This part carries the motor of a rover's leg-deployment actuator and centres it on the gear. Zero is the outer face of the gear's fixed ring; heights count toward the motor.

The ring lies in an 85 mm bore, which goes on for 6 mm above it and then widens to 88 mm. The ring has sixteen 4.5 mm holes on a 75 mm circle. Behind fifteen of them the housing has M4 threads; the sixteenth passes a 2 mm sensor lead.

The motor has a nose of 31.96 mm, 7 mm long, and a 50 mm flange with three 3.4 mm holes on a 42 mm circle, at 60°, 180° and 300° from the lead. The collar on its shaft stands 8 mm ahead of the flange and must meet a hub that ends at zero.

The ring reacts 200 N m at peak, the motor 4.6 N m; the motor weighs 0.51 kg. Make 12 a year.

The shaft's collar settles the thickness: the flange must sit 8 mm above the ring, so the plate is 8 mm thick. It is a plain disc, turned so that rim and bore are true to each other.

The rim is 84.9 mm and enters the gear's own bore by 6 mm. Motor and gear are thus centred by the same seat. The 32 mm bore takes the motor's nose over its full 7 mm.

Sixteen 4.5 mm holes repeat the ring's pattern. Fifteen long M4 screws clamp plate and ring together, so the ring needs no screws of its own. At 200 N m they must hold 200 / 0.0375 = 5.3 kN by friction, about 360 N a screw. The last hole lets the sensor's lead through.

Three M3 threads go right through on the 42 mm circle. The motor's reaction is only 4.6 / 0.021 / 3 = 73 N on each. 7075-T6 suits these small threads and the pressure under fifteen screw heads.

The part in CadQuery (millimetres):

```python
"""Motor plate."""

import cadquery as cq

CLEAR = {2: 2.4, 3: 3.4, 4: 4.5, 5: 5.5, 6: 6.6, 8: 9.0}
LEAD = 0.5
POT_PCD = 75
RING_D = 85
RING_BOLTS = 16  # the potentiometer's lead takes one hole
MOTOR_PLATE_T = 8
KNEE_MOTOR_D = 32

INNER = cq.selectors.RadiusNthSelector(0)
OUTER = cq.selectors.RadiusNthSelector(-1)

plate = (
    cq.Workplane("XY")
    .circle((RING_D - 0.1) / 2)
    .circle(KNEE_MOTOR_D / 2)
    .extrude(MOTOR_PLATE_T)
    .faces("<Z").edges(OUTER).chamfer(LEAD)
    .faces(">Z").edges(OUTER).chamfer(0.3)
    .faces(">Z").edges(INNER).chamfer(LEAD)
)

plate = (
    plate.faces(">Z").workplane(origin=(0, 0, MOTOR_PLATE_T))
    .polarArray(POT_PCD / 2, 0, 360, RING_BOLTS)
    .hole(CLEAR[4])
    .faces(">Z").workplane(origin=(0, 0, MOTOR_PLATE_T))
    .polarArray(42 / 2, 60, 360, 3)
    .hole(3)
)

result = plate
```
